The front panels of an outdoor painting robot are 2 mm aluminium sheets, 949 mm wide, often taken off for service. Along the lower edge each is held by only three M5 screws, 13.5 mm above that edge, at mid-width and 461 mm to either side. The edge needs stiffening on its outer face so that it does not bow between the screws. A 174 mm air port must stay open; its centre is 133.5 mm above the edge and 11.5 mm to one side of the middle, to the left on one panel and to the right on the other. Louvres begin 133.5 mm above the edge. Forty are needed a year, and one part should serve both panels.

A flat strip bonded to the panel doubles the sheet where the screws pull. With 1.5 mm on 2 mm, the bonded edge is (3.5 / 2)³, about five times as stiff as the panel alone. I use 5052 aluminium like the panel, so the two expand together and the bond is not strained by heat.

The strip is as wide as the panel and 111.5 mm high, which ends it 22 mm below the louvres. The port cuts into its upper edge and leaves 46 mm of metal beneath it, enough to hold the middle screw. Holes are 6.5 mm for the M5 screws.

The strip is flat and has no folds or countersinks, so turning it over moves the port's cut to the other side. One laser-cut, powder-coated part therefore fits both panels.

The part in CadQuery (millimetres):

```python
"""Lower stiffener. The origin is the middle of the panel, 389 above its lower edge, at half the strip's thickness; y points up."""

import cadquery as cq

HEIGHT = 840
SKIN_T, FLOOR_T, THIN_T = 2, 3, 1.5
FRAME_TOP = HEIGHT - SKIN_T
MID_Z = (FLOOR_T + FRAME_TOP) / 2
BAND_LOW = 143
DECK_HOLE_D = 6.5
PANEL_W, PANEL_H, PANEL_GAP = 949, 778, 34
PANEL_Y = (PANEL_GAP + PANEL_W) / 2
PANEL_EDGE = 13.5
PANEL_SCREW_Y, PANEL_SCREW_Z = PANEL_W / 2 - PANEL_EDGE, PANEL_H / 2 - PANEL_EDGE
PORT_D, PORT_Y, PORT_Z = 174, 480, 165
edge_screws = lambda way: [(k * PANEL_SCREW_Y, way * PANEL_SCREW_Z) for k in (-1, 0, 1)]
port_at = lambda side: (side * (PORT_Y - PANEL_Y), PORT_Z - MID_Z)
low = -PANEL_H / 2
high = BAND_LOW - MID_Z
way = -1

port = cq.Workplane("XY").center(*port_at(1)).circle(PORT_D / 2).extrude(THIN_T, both=True)
screws = (
    cq.Workplane("XY")
    .pushPoints(edge_screws(way))
    .circle(DECK_HOLE_D / 2)
    .extrude(THIN_T, both=True)
)

strip = (
    cq.Workplane("XY", origin=(0, (low + high) / 2, 0))
    .box(PANEL_W, high - low, THIN_T)
    .edges("|Z")
    .fillet(1)
    .cut(port)
    .cut(screws)
)

result = strip
```
